The top shell of a robot's head shields the electronics and cable ends from dust and knocks, while a laser scanner looks out above it.

Heights count from the upper face of the head plate, and x and y from the scanner's axis, with y to the rear.
- The scanner is 85 mm across. Its part above 58 mm spins and needs a clear view all round.
- The plate has four 4.5 mm holes at x = ±120, y = -46 and +34. M4 screws come up through them and reach 8 mm above the plate.
- Separate side shells begin at x = ±142.6 mm, and below a height of -28.6 mm.
- Cameras under the plate look forward, so the front stays open below the plate's upper face between x = ±122 mm.
- It carries its own weight, the side shells, which hang on the same four screws, and the odd bump.
- One is made a year.

A domed shell made once calls for printing. PA12 powder supports the dome as it builds, and the nylon takes a bump.

The shell is 3 mm thick and tops out at 57 mm, 1 mm under the spinning part, which stays clear all round. An 88 mm hole leaves 1.5 mm round the scanner's body. The sides end at x = ±142 mm and the lower edge at -28 mm, which leaves a 0.6 mm seam to the side shells. The front is cut away below the plate's upper face for the cameras, right out to x = ±142 mm, so that nothing hangs at the lower front corners. If it stopped at ±122 mm, with two more cuts beside the brow from x = ±66 to ±136 mm and down to -4.5 mm, each corner would keep a tongue about 60 mm long, on a neck about 7 mm wide and 3 mm thick. With PA12 at 48 MPa the neck would give way at 48 x 7 x 3² / 6 / 60 = 8 N on the tongue's tip, so it wouldn't stand the odd bump. Cuts beside the brow would also open the shell to about 15 mm above the plate, where dust gets in, and no need asks for them, so the brow runs whole down to the plate's height. The wide front cut opens 21 mm more on each side, down to the side shells at -28.6 mm, all of it below the plate's upper face, where the front is open anyway.

Four 12 mm bosses stand on the plate and run up into the dome, so screw loads go straight down. Their 5 mm holes are 10 mm deep, for M4 inserts and the 8 mm of screw. The scanner's hole is the only one through the dome. A window of 94 x 58 mm in front of the scanner's foot would let dust fall in, and the scanner looks out above the shell, not through it. Two 7 mm holes at x = ±135, y = -22 would let in more, and nothing would use them.

CAD program (CadQuery, mm):

```python
"""Crown."""

import math
import cadquery as cq


def sin(degrees):
    return math.sin(math.radians(degrees))


def cos(degrees):
    return math.cos(math.radians(degrees))


def spaced(count, start=0):
    return [start + 360 * k / count for k in range(count)]


SCANNER_R = 42.5
HELMET = [(57, 56, -50, 66, 2), (51, 92, -60, 92, 2), (37, 125, -78, 114, 2.1), (15, 154, -102, 130, 2.25), (-12, 172, -130, 140, 2.35), (-44, 180, -160, 136, 2.5),
          (-78, 178, -184, 124, 2.7), (-112, 167, -190, 110, 2.9), (-146, 152, -176, 92, 3), (-178, 136, -156, 68, 3.1), (-210, 118, -130, 38, 3.1)]
HELMET_WALL, SEAM_X = 3, 142

CROWN_SPOTS = [(x, y) for x in (-120, 120) for y in (-46, 34)]


def helmet_section(z, half, nose, nape, fullness, inset):
    bend = lambda v: math.copysign(abs(v) ** (2 / fullness), v)
    points = [cq.Vector((half - inset) * bend(cos(a)), (nose + nape) / 2 + ((nape - nose) / 2 - inset) * bend(sin(a)), z) for a in spaced(20, 9)]
    return cq.Wire.assembleEdges([cq.Edge.makeSpline(points, periodic=True, parameters=list(range(21)))])


def helmet(wall=0):
    """The helmet's body, or the room that a wall of this thickness leaves in it."""
    rows = []
    for before, row, after in zip(HELMET[:1] + HELMET, HELMET, HELMET[1:] + HELMET[-1:]):
        slope = math.degrees(math.atan2(before[0] - after[0], after[1] - before[1]))
        rows.append(helmet_section(row[0] - wall * (1 if row is HELMET[0] else cos(slope)) - (wall > 0) * (row is HELMET[-1]) * 5, *row[1:], wall * sin(slope)))
    return cq.Workplane(obj=cq.Solid.makeLoft(rows))


def make_crown():
    # The open face, which runs out past both sides and leaves no tongues
    face = cq.Workplane("XY", origin=(0, -120, 0)).rect(400, 200).extrude(-220)
    span = cq.Workplane("XY", origin=(0, 0, -28)).rect(2 * SEAM_X, 400).extrude(100)
    scanner = cq.Workplane("XY", origin=(0, 0, 70)).circle(SCANNER_R + 1.5).extrude(-40)
    crown = helmet().cut(helmet(HELMET_WALL)).cut(face).intersect(span).cut(scanner)

    bosses = cq.Workplane("XY").pushPoints(CROWN_SPOTS).circle(6).extrude(50).intersect(helmet(HELMET_WALL / 2))
    holes = cq.Workplane("XY").pushPoints(CROWN_SPOTS).circle(2.5).extrude(10)
    return crown.union(bosses).cut(holes)


result = make_crown()
```
